Where the top deck of a driverless truck meets its front wall, there is a welded corner with sharp edges. A trim piece should cover it, so that hands and loose cables behind the mast meet no edge.

- Datum: top of the deck, front face of the wall, mid-width; x forward, z up.
- Threads in the deck: M6 at x -22, y ±240. In the wall: M6 at z -263, y ±200.
- On the deck, a tiller base reaches forward to x -48, and guard feet begin at y ±296.
- A cable grommet in the wall reaches up to z -278 and must stay free.
- A beam crosses in front of the wall from x 70 onward.
- The corner ends at side plates, at y ±330.
- The only load is a hand leaning on it.
- It comes off for service from above and from the front.
- 200 are needed a year.

This is a skin, so 2 mm DC01 is enough if its shape makes it stiff. The sheet is laser-cut to 580 mm wide and bent four times: 45° twice over the top corner, then a step back to the wall at the bottom.

The bevel replaces the sharp corner and passes over the weld without touching it. The front panel stands about 23 mm off the wall, and the bends along its top and bottom keep it from flexing under a hand. The beam in front stays 45 mm away.

The upper flange reaches back to x -35, clear of the tiller's base, and the ends stop 6 mm from the guard feet. The lower flange ends at z -275, just above the grommet. Four M6 screws in 6.6 mm holes hold it, two from above and two from the front. It is powder-coated.

Its ends are open, and left raw each would show hands and cables about 220 mm of sharp cut sheet, 25 mm off the wall. All cut edges are therefore rounded to 0.5 mm ahead of coating, and after it a 215 mm length of rubber edge trim is pushed onto each end of the front panel.

Beyond its ends the cover leaves out 40 mm of the welded corner on each side. On most of that stands a guard foot, a 10 mm plate that ends flush with the deck and has a sharp upper edge of its own. The chassis's designer is asked to have the corner ground to a 2 mm radius from y ±285 to ±305, where it lies bare between cover and guard feet, and the guard's designer to have the feet's upper front edges ground likewise, both before painting. Without that, hands and cables still meet sharp edges there.

The part in CadQuery (millimetres):

```python
"""Dash cover, in the truck's coordinates: the deck's top is at z 1000, the wall's front face at x -360."""

import math

import cadquery as cq

SIDES = (-1, 1)
CLEAR = {3: 3.4, 4: 4.5, 5: 5.5, 6: 6.6, 8: 9, 10: 11, 12: 13.5, 16: 17.5, 20: 22}
FRONT = -360
DECK = 1000
SKIN = 2  # covers
DASH_HALF, DASH_X, DASH_FOOT = 290, -337, 725
DASH_HOLES = [(-382, s * 240) for s in SIDES], [(s * 200, 737) for s in SIDES]  # deck (x, y), wall (y, z)


def round_bends(body, points, radius):
    """Fillets the edges along y that pass through the (x, z) points."""
    edges = [body.edges(cq.selectors.NearestToPointSelector((x, 0, z))).val() for x, z in points]
    return body.newObject(edges).fillet(radius)


step = DASH_FOOT + 30
slope = DECK + FRONT - DASH_X  # the foot of the 45 degree bend
miter = SKIN * math.tan(math.radians(22.5))

back = [(FRONT, DECK), (DASH_X, slope), (DASH_X, step), (FRONT, step)]
face = [
    (FRONT + miter, DECK + SKIN),
    (DASH_X + SKIN, slope + miter),
    (DASH_X + SKIN, step - SKIN),
    (FRONT + SKIN, step - SKIN),
]

# all cut edges are rounded to 0.5 before coating; rubber edge trim goes on both ends of the front panel
cover = (
    cq.Workplane("XZ")
    .polyline(
        [(FRONT - 35, DECK), *back, (FRONT, DASH_FOOT)]
        + [(FRONT + SKIN, DASH_FOOT), *face[::-1], (FRONT - 35, DECK + SKIN)]
    )
    .close()
    .extrude(DASH_HALF, both=True)
)
cover = round_bends(cover, back[:3] + face[3:], SKIN)
cover = round_bends(cover, face[:3] + back[3:], 2 * SKIN)

deck_holes = (
    cq.Workplane("XY", origin=(0, 0, DECK + SKIN))
    .pushPoints(DASH_HOLES[0])
    .circle(CLEAR[6] / 2)
    .extrude(-SKIN)
)
wall_holes = (
    cq.Workplane("YZ", origin=(FRONT + SKIN, 0, 0))
    .pushPoints(DASH_HOLES[1])
    .circle(CLEAR[6] / 2)
    .extrude(-SKIN)
)

result = cover.cut(deck_holes).cut(wall_holes)
```
